Background: a servo motor turns a ball screw through a toothed belt at 1:1. This is the pulley on the screw.

Requirements, measured from the belt's middle plane:

- Belt HTD 5M, 15 wide; the motor's pulley has 28 teeth and guides the belt sideways.
- With the motor slid in, the slack belt must come off over this pulley's end.
- The screw's end is 10 in diameter and runs from 11 in front to 9 behind. A keyless bush, 10 x 23 x 16, clamps pulley and screw.
- Torque 1.27 N m rated, 3.8 N m peak, at 3,000 rpm.
- A housing wall lies 12 in front.
- 1,000 a year, in a closed, dry chamber.

A 1:1 drive fixes 28 teeth, and with them the outside diameter of 43.42. The other pulley guides the belt, so this one has no flanges and the slack belt slides straight off.

Peak torque gives a belt pull of 3.8 / 0.0223 = 170 N, which aluminium teeth carry well. The piece is turned from 6061-T6, its grooves are cut and it is anodised against wear.

The toothed rim is 17 wide for the 15 belt, so the belt may wander by 1 each way. A hub of 36 diameter stands out 1.5 at each end and makes the length 20. That leaves 2 mm to the housing wall.

The bore is 23 H7 right through for the bush, with a lead-in at one end. Between bore and tooth roots 8 mm of metal remains to take the bush's pressure.

CAD program (build123d, mm):

```python
"""Screw pulley. It has no flanges, so the slack belt slides off it."""

from math import pi
from build123d import *

EDGE = 0.5
TOOTH_PITCH = 5
PULLEY_TEETH = 28
PITCH_R = TOOTH_PITCH * PULLEY_TEETH / (2 * pi)
CORD_OFFSET = 0.57
GROOVE_W = 3.3
GROOVE_DEPTH = 2.1
TIP_R = 0.3
PULLEY_R = PITCH_R - CORD_OFFSET
PULLEY_W = 17
FLANGE_T = 1
HUB_D = 36
STAKE_H = 0.5
SCREW_BUSH_D = 23
PULLEY_L = PULLEY_W + 2 * (FLANGE_T + STAKE_H)
DOWN = (Align.CENTER, Align.CENTER, Align.MAX)


def drill(d, depth):
    Cylinder(d / 2, depth, align=DOWN, mode=Mode.SUBTRACT)


def bore(d, depth):
    """A seat with a lead-in."""
    drill(d, depth)
    Cone(d / 2, d / 2 + EDGE, EDGE, align=DOWN, mode=Mode.SUBTRACT)


def pulley_outline():
    """HTD 5M teeth, with a groove on +Y."""
    with BuildSketch() as teeth:
        Circle(PULLEY_R)
        with PolarLocations(PULLEY_R, PULLEY_TEETH, 90):
            SlotOverall(2 * GROOVE_DEPTH, GROOVE_W, mode=Mode.SUBTRACT)
        fillet([v for v in teeth.vertices() if v.center().length > PULLEY_R - 0.01], TIP_R)
    return teeth.sketch


bore_d = SCREW_BUSH_D

with BuildPart() as blank:
    extrude(pulley_outline(), amount=PULLEY_W / 2, both=True)
    Cylinder(HUB_D / 2, PULLEY_L)
    with Locations((0, 0, PULLEY_L / 2)):
        bore(bore_d, PULLEY_L)  # H7, for the keyless bush

result = blank.part
```
